Eight M4 screws of class 12.9 clamp a cast aluminium hub to a robot's shoulder gear. Their heads alone would crush the casting, which yields at 165 MPa.

- The screws lie on Ø46, equally spaced. Their heads are Ø7, and each pulls with about 6.6 kN.
- The hub is 7 mm thick, with 4.5 mm holes and a Ø28 hole in the middle.
- The seat is flat, at the bottom of a Ø61 bore 55 mm deep. Everything is fitted through that bore.
- The joint must carry 92 N m at peak by friction.
- M4 x 14 screws must still enter the gear by at least 5 mm.

One is used in each robot, 800 a year.

Each head needs a wider footing. A hard plate spreads the load by about its own thickness all round, so 1.5 mm turns a Ø7 head into a Ø10 footing. The pressure on the hub falls from 290 to 6,600 / 63 = 105 MPa. The screws still enter the gear by 14 - 1.5 - 7 = 5.5 mm.

Friction then carries 8 x 6,600 x 0.15 x 0.023 = 182 N m, twice the peak.

I make one ring instead of eight washers, which could fall about in a 55 mm deep bore. Its outside is 56 mm and its bore 36 mm, just enough for the Ø10 footings. It drops into the Ø61 bore with 2.5 mm all round. The ring is laser-cut from hardened spring steel strip, so the heads do not sink into it, then tumbled and blackened.

The part in FreeCAD (millimetres):

```python
"""Large output ring."""

from math import cos, radians, sin

import FreeCAD as App
import Part
from FreeCAD import Vector


def polar(radius, angle):
    return radius * cos(radians(angle)), radius * sin(radians(angle))


def bolt_circle(pcd, count, start=0):
    return [polar(pcd / 2, start + 360 * k / count) for k in range(count)]


CLEAR = {4: 4.5}
RING_T = 1.5  # hard steel rings spread the load of the gears' screw heads
out_pcd, out_screws, out_thread = 46, 8, 4


def ring_size(pcd, thread):
    """Outside and bore of the steel ring under a circle of screws."""
    return pcd + 2.5 * thread, pcd - 2.5 * thread


outside, bore = ring_size(out_pcd, out_thread)
cuts = [Part.makeCylinder(bore / 2, RING_T)]
for u, v in bolt_circle(out_pcd, out_screws):
    cuts.append(Part.makeCylinder(CLEAR[out_thread] / 2, RING_T, Vector(u, v, 0)))

result = Part.makeCylinder(outside / 2, RING_T).cut(cuts)
Part.show(result)
```
